On top of a servo motor's encoder cover, a 5.5 mm lead has to come out and be held. Design the cap that does it. Zero is the middle of the cover's flat seat, 26.5 mm across by 18 along the shaft; x is across, y to the rear, z up.

The lead's seven wires go down through a slot, 11 x 5.5, at (0, 2.5). The lead leaves forward and toward +x at 45°, its centre 5.6 above the cap's base. A rubber bush, 8 mm wide when free and squeezed to 7.6 in its opening, with a 1.4 mm flange inside, seals it. Behind the bush the jacket carries a crimped hexagonal ring, 7 across flats and 3 long, which must take all pull and twist. Two 2.2 mm screws, 13 long, go into the cover at (9.5, 5.3) and (-9.5, -5.3). A 1.5 mm gasket below is to be squeezed to 1.2. Stay within 20 mm of height. IP65; 20,000 a year.

The lead leaves at 45°, so one corner of a 26 x 17.5 mm box is cut off by 8 mm, and the arch for the bush opens square to that face. The cap is 11.6 high with 1.6 mm walls, moulded in PA6-GF30.

Everything inside draws straight down. The arch is open at the base and widens from 7.6 to 7.9 there, so the core forms it without a slide.

Ribs hang from the roof round the crimped ring. A fork 1.6 thick stands before it and another behind, and take pull and push. Walls 7.1 apart hold its flats against twist. The front fork also backs the bush's flange.

The screw heads sit in recesses at opposite corners, 6.7 above the base, which leaves 5.1 mm of each screw in the cover, 3.3 of it full thread behind the point. Round each screw a 4.4 mm collar stands 1.2 below the base, so the gasket gets the same squeeze however tight the screws are.

The model, in CadQuery:

```python
"""Signal outlet. z = 0 is the cap's base, 1.2 above the cover's seat."""

import math
import cadquery as cq

CLEAR = {2.2: 2.6, 3: 3.4, 4: 4.5}
GASKET_GAP = 1.2
SIGNAL_STOP_D = 4.4
CAP_DRAFT = 3
CABLE_H = 5.6
SIGNAL_CAP = (26, 17.5, 11.6)
SIGNAL_CHAMFER = 8
SIGNAL_WALL = 1.6
SIGNAL_SCREWS, SIGNAL_SEAT_H, SIGNAL_RECESS = [(9.5, 5.3), (-9.5, -5.3)], 6.7, 4.8
SIGNAL_CABLE_D = 5.5
SIGNAL_BUSH_W = 7.6
BUSH_FLANGE = 1.4
SIGNAL_CLAMP_FLATS = 7
CLAMP_L = 3
CLAMP_PLAY = 0.1
FORK_T = 1.6


def level(z):
    return cq.Workplane("XY", origin=(0, 0, z))


def gasket_stops(screws, d):
    return level(-GASKET_GAP).pushPoints(screws).circle(d / 2).extrude(GASKET_GAP)


def arch(plane, width, foot=0.0):
    """The opening for the cable bush."""
    return (
        cq.Workplane(plane)
        .moveTo(width / 2, CABLE_H)
        .lineTo(width / 2 + 0.15, foot)
        .lineTo(-width / 2 - 0.15, foot)
        .lineTo(-width / 2, CABLE_H)
        .threePointArc((0, CABLE_H + width / 2), (width / 2, CABLE_H))
        .close()
    )


def recess_outline(screws, width, corner):
    """Room for screw heads, open to the side; corner says which of them are open to the end as well."""
    outline = cq.Sketch()
    for (x, y), end in zip(screws, corner):
        centre = (x + math.copysign(width / 2, x), y + end * width / 2)
        outline = outline.push([centre]).rect(2 * width, width * (1 + abs(end))).reset()
    return outline.vertices().fillet(width / 2 - 0.3).reset()


def bush_depth(wall):
    return wall + 0.6


def clamp_depth(wall):
    return bush_depth(wall) + BUSH_FLANGE + FORK_T


def clamp_pocket(mouth, cable, flats, wall, reach, ceiling):
    """A fork before the crimped ring and one behind it take pull and push; the walls between them hold its flats against twist."""
    front = mouth.origin - mouth.zDir * clamp_depth(wall)
    long, wide = CLAMP_L + 2 * CLAMP_PLAY, flats + CLAMP_PLAY
    plane = cq.Plane(front + cq.Vector(0, 0, ceiling), mouth.xDir, cq.Vector(0, 0, 1))

    def ribs(x0, x1, y0, y1):
        """A pair of drafted ribs, one on each side of the cable."""
        x, y = (x0 + x1) / 2, (y0 + y1) / 2
        return (
            cq.Workplane(plane)
            .pushPoints([(x, y), (-x, y)])
            .rect(x1 - x0, y1 - y0)
            .extrude(-ceiling, taper=0.6)
        )

    outside = wide / 2 + FORK_T
    front_fork = ribs(cable / 2, reach, -FORK_T - 0.05, 0)
    side_walls = ribs(wide / 2, outside, -FORK_T - 0.05, long + FORK_T)
    rear_fork = ribs(cable / 2, outside, long, long + FORK_T)
    return front_fork.union(side_walls).union(rear_fork)


SIGNAL_CORNERS = (1, -1)


def signal_plan(inset=0):
    x, y, cut = SIGNAL_CAP[0] / 2 - inset, SIGNAL_CAP[1] / 2 - inset, SIGNAL_CHAMFER - inset * (2 - math.sqrt(2))
    return cq.Workplane("XY").polyline([(-x, -y), (x - cut, -y), (x, cut - y), (x, y), (-x, y)]).close()


SIGNAL_MOUTH = cq.Plane(
    origin=((SIGNAL_CAP[0] - SIGNAL_CHAMFER) / 2, (SIGNAL_CHAMFER - SIGNAL_CAP[1]) / 2, 0),
    xDir=(1, 1, 0),
    normal=(1, -1, 0),
)


def make_signal_outlet():
    high = SIGNAL_CAP[2]
    cap = signal_plan().extrude(high, taper=CAP_DRAFT).faces(">Z").edges().chamfer(0.6)

    bosses = (
        level(high)
        .placeSketch(recess_outline(SIGNAL_SCREWS, SIGNAL_RECESS + 2.4, SIGNAL_CORNERS))
        .extrude(-high, taper=1)
    )
    cavity = signal_plan(SIGNAL_WALL).extrude(high - SIGNAL_WALL, taper=CAP_DRAFT).cut(bosses)
    clamp = clamp_pocket(SIGNAL_MOUTH, SIGNAL_CABLE_D, SIGNAL_CLAMP_FLATS, SIGNAL_WALL, 7.6, high - SIGNAL_WALL)
    recesses = (
        level(high)
        .placeSketch(recess_outline(SIGNAL_SCREWS, SIGNAL_RECESS, SIGNAL_CORNERS))
        .extrude(SIGNAL_SEAT_H - high, taper=1)
    )
    screw_holes = (
        level(-GASKET_GAP)
        .pushPoints(SIGNAL_SCREWS)
        .circle(CLEAR[2.2] / 2 + 0.05)
        .extrude(SIGNAL_SEAT_H + GASKET_GAP, taper=0.8)
    )
    opening = arch(SIGNAL_MOUTH, SIGNAL_BUSH_W).extrude(-SIGNAL_WALL - 1)

    return (
        cap.cut(cavity)
        .union(clamp)
        .cut(recesses)
        .union(gasket_stops(SIGNAL_SCREWS, SIGNAL_STOP_D))
        .cut(screw_holes)
        .cut(opening)
    )


result = make_signal_outlet()
```
